- The moving half of an end stop. It limits a robot beam's turn to 166 degrees each way.
- Datum: turn axis and the hub's underside. The hub is a stainless disc of 404 mm diameter, 36 mm thick, which may be machined to take the part.
- The fixed stop carries a rubber buffer of 20 mm diameter on each side, centred 192 mm from the axis and 12 mm below the hub. The buffers' faces are flat, parallel to the stop's middle plane and 35 mm from it.
- Contact comes when the middles of dog and stop are 14 degrees apart.
- Worst load: the drive's peak of 4900 N m, either way.
- Room: 24 mm under the hub, between radii of 180 and 210 mm.
- High vacuum, 0 to 80 °C.
- 12 a year.

At 192 mm, 4900 N m is a push of 25.5 kN. Screws alone should not take that in shear, so the dog has a foot of 76 x 20 x 14 mm let into a pocket of the hub. The pocket's ends take the push, and two M8 screws keep the foot from tipping out.

The post below it is 22 mm high and leaves 2 mm to the face beneath. Its flanks are slanted so that each meets its buffer flat: half the width is r tan 14° - 35/cos 14°. That is 9.3 mm at 182 mm radius and 14.3 mm at 202 mm. The push is square to the flank, so 24.8 kN of it acts along the turn and 6.2 kN outward. With both 12 mm from the root, bending at its outer corner is about 186 + 44 = 230 MPa. That is over the proof strength of annealed 304, about 205 MPa, so at full drive torque the corner yields. Before the dog is made, its bar must be changed to cold-drawn 304 with a proof strength of at least 350 MPa.

The pocket is open at the hub's rim, so the two screws also hold the outward 6.2 kN. In shear that is 3.1 kN each, light work for an M8. But it acts 26 mm from the pocket's floor, and the screws sit only 10 mm from the foot's outer edge, so it also pulls on each with 6.2 x 26/10/2 = 8.1 kN. The push along the turn acts 19 mm from the middle of the pocket's end, and tips the foot about that end, 65 mm from the farther screw. That adds up to 24.8 x 19/65 = 7.2 kN there. The screws must be A4-80: an M8 of that grade yields at about 22 kN, so it holds these 15.3 kN.

It is milled from flat bar and passivated, since paint has no place in the vacuum.

CAD program (FreeCAD, mm):

```python
"""Turn dog. Its flanks are slanted so that each meets its buffer flat.

Drawn upside down: +z points down from the hub. The turn axis is x = y = 0, the pocket's floor is z = 0, and the hub's underside is z = 14.
"""

import math
import FreeCAD as App
import Part
from FreeCAD import Vector

TURN_RANGE = 330
TURN_OVERRUN = 1
CLEAR = {3: 3.4, 4: 4.5, 5: 5.5, 6: 6.6, 8: 9, 10: 11, 12: 13.5, 16: 17.5}
COUNTERBORE = {4: 8, 5: 10, 6: 11, 8: 15, 10: 18, 12: 20, 16: 26}


def pm(*sizes):
    """Each size on both sides of the middle."""
    return sorted({s * k for s in sizes for k in (-1, 1)})


def grid(xs, ys):
    return [(x, y) for x in xs for y in ys]


STOP_R, STOP_T, STOP_W, STOP_H, STOP_FOOT_L, STOP_FOOT_H, STOP_HOLES, TURN_BUFFER = 192, 20, 30, 22, 76, 14, pm(27), 20
STOP_ANGLE = 180 - TURN_RANGE / 2 - TURN_OVERRUN  # between the middles of dog and stop when they meet


def counterbored(shape, places, z, d, depth, sink):
    for x, y in places:
        shape = shape.cut(Part.makeCylinder(CLEAR[d] / 2, depth, Vector(x, y, z - depth)))
        shape = shape.cut(Part.makeCylinder(COUNTERBORE[d] / 2, sink, Vector(x, y, z - sink)))
    return shape


def stop_foot():
    inner = STOP_R - STOP_T / 2
    foot = Part.makeBox(STOP_T, STOP_FOOT_L, STOP_FOOT_H, Vector(inner, -STOP_FOOT_L / 2, 0))
    for right, radius in ((False, 6), (True, 1)):
        corners = [e for e in foot.Edges
                   if e.BoundBox.ZLength > STOP_FOOT_H - 0.01
                   and abs(abs(e.CenterOfMass.y) - STOP_FOOT_L / 2) < 0.01
                   and abs(e.CenterOfMass.x - (inner + STOP_T if right else inner)) < 0.01]
        foot = foot.makeFillet(radius, corners)
    return foot


STOP_FOOT_HOLES = grid([STOP_R], STOP_HOLES)

angle = math.radians(STOP_ANGLE)
flank = [(r, r * math.tan(angle) - (STOP_W / 2 + TURN_BUFFER) / math.cos(angle)) for r in (STOP_R - STOP_T / 2, STOP_R + STOP_T / 2)]
points = [Vector(x, y, STOP_FOOT_H) for x, y in flank + [(r, -half) for r, half in flank[::-1]]]
dog = Part.Face(Part.makePolygon(points + points[:1])).extrude(Vector(0, 0, STOP_H))

part = stop_foot().fuse(dog).removeSplitter()
part = counterbored(part, STOP_FOOT_HOLES, STOP_FOOT_H, 8, STOP_FOOT_H, 9)

result = part
Part.show(result)
```
